This is the head of a small retro desk robot, handled indoors; 200 are needed a year and each may weigh 100 g. Heights count from the middle of its underside. A neck spigot of 7.96 mm diameter enters 2 mm from below, with an M3 screw reaching 6.9. The front takes a face plate 1.2 mm thick and 28.6 mm wide, from 3.1 to 34 high, with corner radii of 9.3 mm above and 3.5 mm below. One M3 screw holds it at 17.3 and reaches 4.8 mm past it, and two eye studs stand 6.8 mm behind it at 23.1, 7.4 mm either side. M3 ear stems, 13 mm long, enter both sides at 19.8, midway front to back. A coiled antenna of 7.5 mm diameter stands on top. People press down on the head with 50 N.

Four screw threads and a 50 N press favour one solid piece, milled from 6061 bar and anodised. Shaped and drilled but left solid, the 38 × 40 × 39 mm block would weigh about 145 g, so it is hollowed from the front, where the face plate hides the opening. That takes out some 22,000 mm³, or 59 g, and leaves about 86 g.

The back wall stays 3 mm thick and the sides 6 mm, which gives the ear holes twelve pitches of thread. A 1.3 mm ledge supports the plate all round, with 0.15 mm of play at its edge. A 7 mm boss takes the nose screw. Behind the first 12 mm a rib of the same width runs down to the floor and holds the neck thread.

On top, a seat 7.7 mm wide and 1.5 mm deep leaves 0.1 mm round the antenna for epoxy. The 14 mm upper corners and 3 mm edges give the pressed-tin look.

The model, in CadQuery:

```python
"""Head."""

import cadquery as cq

M3 = 3
M3_CORE = 2.5
DRILL_PAST = 1.5  # a blind tap drill goes this far past the thread
LEAD_IN = 0.3
SPIGOT_D, SPIGOT_H = 8, 2  # locates in the head
HEAD_W, HEAD_D, HEAD_H = 38, 40, 39
HEAD_R, HEAD_EDGE_R, CHIN = 14, 3, 2.5
EAR_Z = 19.8
NECK_THREAD = 8.5  # depth
CAVITY_LEDGE, CAVITY_DEPTH, CAVITY_R = 1.3, 12, 3.2
HOLLOW_DEPTH, HOLLOW_R = 37, 4.2  # the cavity runs on round a rib that takes the neck screw
NOSE_BOSS_D, NOSE_THREAD = 7, 6.5
NOSE_Z = 17.3
FACE_W, FACE_TOP, FACE_BOTTOM, FACE_T = 28.6, 16.7, -14.2, 1.2
FACE_TOP_R, FACE_BOTTOM_R, FACE_PLAY = 9.3, 3.5, 0.15
COIL_FOOT_D = 7.5
SEAT_DEPTH, BOND_GAP = 1.5, 0.1  # the lowest coils are set in the head with epoxy
EAR_WALL = (HEAD_W - FACE_W) / 2 + CAVITY_LEDGE


def arch(width, bottom, top, top_r, bottom_r=0):
    """An upright outline with rounded upper corners, and lower ones if a radius is given."""
    outline = (
        cq.Sketch()
        .push([(0, (bottom + top) / 2)])
        .rect(width, top - bottom)
        .reset()
        .vertices(">Y")
        .fillet(top_r)
        .reset()
    )
    if bottom_r:
        outline = outline.vertices("<Y").fillet(bottom_r).reset()
    return outline


def face_outline(grow=0.0):
    return arch(FACE_W + 2 * grow, FACE_BOTTOM - grow, FACE_TOP + grow, FACE_TOP_R + grow, max(FACE_BOTTOM_R + grow, CAVITY_R))


def bore(plane, d, depth):
    """A flat-bottomed hole, down from the plane."""
    return cq.Workplane(plane).circle(d / 2).extrude(-depth)


def tapped(plane, depth):
    """A blind M3 thread and its tap drill, down from the plane."""
    return bore(plane, M3, depth).union(bore(plane, M3_CORE, depth + DRILL_PAST))


def hollow_outline():
    return (
        arch(FACE_W - 2 * CAVITY_LEDGE, FACE_BOTTOM + CAVITY_LEDGE, FACE_TOP - CAVITY_LEDGE, FACE_TOP_R - CAVITY_LEDGE)
        .circle(NOSE_BOSS_D / 2, mode="s")
        .push([(0, -NOSE_Z / 2)])
        .rect(NOSE_BOSS_D, NOSE_Z, mode="s")
        .reset()
        .vertices("<Y")
        .fillet(HOLLOW_R)
        .reset()
    )


face = cq.Plane.named("XZ", origin=(0, -HEAD_D / 2, NOSE_Z))
nose = cq.Plane.named("XZ", origin=(0, -HEAD_D / 2 + FACE_T, NOSE_Z))
neck = cq.Plane(origin=(0, 0, 0), xDir=(1, 0, 0), normal=(0, 0, -1))
crown = cq.Plane.named("XY", origin=(0, 0, HEAD_H))

head = (
    cq.Workplane("XZ")
    .placeSketch(arch(HEAD_W, 0, HEAD_H, HEAD_R))
    .extrude(HEAD_D / 2, both=True)
    .faces("|Y")
    .edges()
    .filter(lambda e: e.Center().z > 1)
    .fillet(HEAD_EDGE_R)
    .faces("<Z")
    .edges()
    .chamfer(CHIN)
)
head = head.cut(cq.Workplane(face).placeSketch(face_outline(FACE_PLAY)).extrude(-FACE_T))

# cavity round the nose boss
cavity = (
    cq.Workplane(face)
    .placeSketch(face_outline(-CAVITY_LEDGE).circle(NOSE_BOSS_D / 2, mode="s"))
    .extrude(-CAVITY_DEPTH)
)
head = head.cut(cavity)
head = head.cut(cq.Workplane(face).placeSketch(hollow_outline()).extrude(-HOLLOW_DEPTH))
head = head.cut(tapped(nose, NOSE_THREAD))

for s in (-1, 1):
    ear = cq.Plane(origin=(s * HEAD_W / 2, 0, EAR_Z), xDir=(0, 1, 0), normal=(s, 0, 0))
    head = head.cut(bore(ear, M3, EAR_WALL + 1))

head = (
    head.cut(bore(neck, SPIGOT_D, SPIGOT_H + 0.3))
    .faces("<Z")
    .edges(cq.selectors.RadiusNthSelector(-1))
    .chamfer(LEAD_IN)
    .cut(tapped(neck, NECK_THREAD))
)
head = (
    head.cut(bore(crown, COIL_FOOT_D + 2 * BOND_GAP, SEAT_DEPTH))
    .faces(">Z")
    .edges("%CIRCLE")
    .chamfer(LEAD_IN)
)

result = head
```
